- Job: carry the turning body of a bench robot and hold its last gear pair at the right distance.
- Datum: turning axis, x right, y forward, z up from the deck's underside.
- Bearing housing: spigot Ø75.98 on the axis; flange Ø102 rests on top, four M5 screws on Ø91 at 45°.
- Pinion axle: Ø11.95, M6 in its end, hangs below at y 85.5. The gears need this distance held closely.
- Two legs: flat feet underneath, x ±100 to ±118, M5 screws at x ±109.2, y −46 and 115.
- Two M4 pillars below at (±40, 120).
- Below, also: M6 stop screw at (55, 0); switch with M3 screws at (72, ±7.5).
- Load: 160 N down and 32 N m of overturning.
- Room: 251 wide, y −77 to 187.
- Indoors; 60 a year.

The gear distance matters most, so one plate holds both centres. It is laser-cut from 8 mm 5052, then the Ø76 housing bore and the Ø12 axle seat are milled in one set-up. Two separate brackets would add their own errors to the 85.5 mm.

The axle seat is blind, 4 mm deep from below. The remaining 4 mm takes the clamping screw through a 6.6 mm hole.

The plate measures 236.4 × 201 mm and ends where the legs' flat feet end. Across the housing bore and the axle seat 113 mm of width remain. Even if that section took all 32 N m, the stress would be 32,000 / (113 × 8² / 6) = 27 MPa, low for this alloy.

Housing, stop and switch screws are tapped into the plate. Leg and pillar screws pass through from above. Two 40 × 58 mm windows flank the axle.

CAD program (build123d, mm):

```python
"""Deck. The seats of the bearing housing and the pinion's axle set the centres of the base gears."""

import math
from build123d import *

THIN = 1.5
PLATE = 3
PLATE_BEND = 4
PLAY = 0.2
CLEAR = {3: 3.4, 4: 4.5, 5: 5.5, 6: 6.6}  # ISO 273
BOX_X = 254
DECK_T = 8
DECK_REAR = -66
DECK_FRONT = 135
DECK_WINDOW, DECK_WINDOW_AT = (40, 58), (74, 94)
CHASSIS_X = BOX_X - 2 * THIN - 3 * PLAY
FOOT_SCREW_Y, FOOT_SCREW_IN = (-46, 115), 9
HOUSING_SPIGOT = 76
HOUSING_PCD = 91
MODULE = 1.5
GEAR_TEETH = 96
PINION_TEETH = 18
PINION_Y = MODULE * (GEAR_TEETH + PINION_TEETH) / 2
STOP_R = 55
DECK_SWITCH_R = 65
PILLARS = [(-40, 120), (40, 120)]
AXLE_SEAT = 4
BAR_D = 12
SWITCH_EAR = 7
SWITCH_HOLES = 15
LOW = (Align.CENTER, Align.CENTER, Align.MIN)


def polar(radius, degrees):
    return radius * math.cos(math.radians(degrees)), radius * math.sin(math.radians(degrees))


def ring(diameter, count=4, start=45):
    return [polar(diameter / 2, start + k * 360 / count) for k in range(count)]


def pierce(places, diameter, t):
    """Holes through a sheet of thickness t, each up from z = 0 of its place."""
    with Locations(*places):
        Cylinder(diameter / 2, t, align=LOW, mode=Mode.SUBTRACT)


def spots(points, z=0):
    return [Pos(x, y, z) for x, y in points]


DECK_X = CHASSIS_X - 2 * (PLATE + PLATE_BEND)
FOOT_SCREWS = [(side * (DECK_X / 2 - FOOT_SCREW_IN), y) for side in (-1, 1) for y in FOOT_SCREW_Y]
DECK_MID, DECK_L = (DECK_REAR + DECK_FRONT) / 2, DECK_FRONT - DECK_REAR
DECK_SWITCH_HOLES = [(DECK_SWITCH_R + SWITCH_EAR, y) for y in (-SWITCH_HOLES / 2, SWITCH_HOLES / 2)]


def deck_outline():
    with BuildSketch() as outline:
        with Locations((0, DECK_MID)):
            RectangleRounded(DECK_X, DECK_L, 6)
        with Locations(*[(side * DECK_WINDOW_AT[0], DECK_WINDOW_AT[1]) for side in (-1, 1)]):
            RectangleRounded(*DECK_WINDOW, 10, mode=Mode.SUBTRACT)
    return outline.sketch


with BuildPart() as deck:
    extrude(deck_outline(), amount=DECK_T)
    pierce([Pos(0, 0)], HOUSING_SPIGOT, DECK_T)
    pierce([Pos(0, PINION_Y)], BAR_D, AXLE_SEAT)
    for points, size in (([(0, PINION_Y)], 6), (FOOT_SCREWS, 5), (PILLARS, 4)):
        pierce(spots(points), CLEAR[size], DECK_T)
    for points, size in (([(STOP_R, 0)], 6), (ring(HOUSING_PCD), 5), (DECK_SWITCH_HOLES, 3)):
        pierce(spots(points), size, DECK_T)

result = deck.part
```
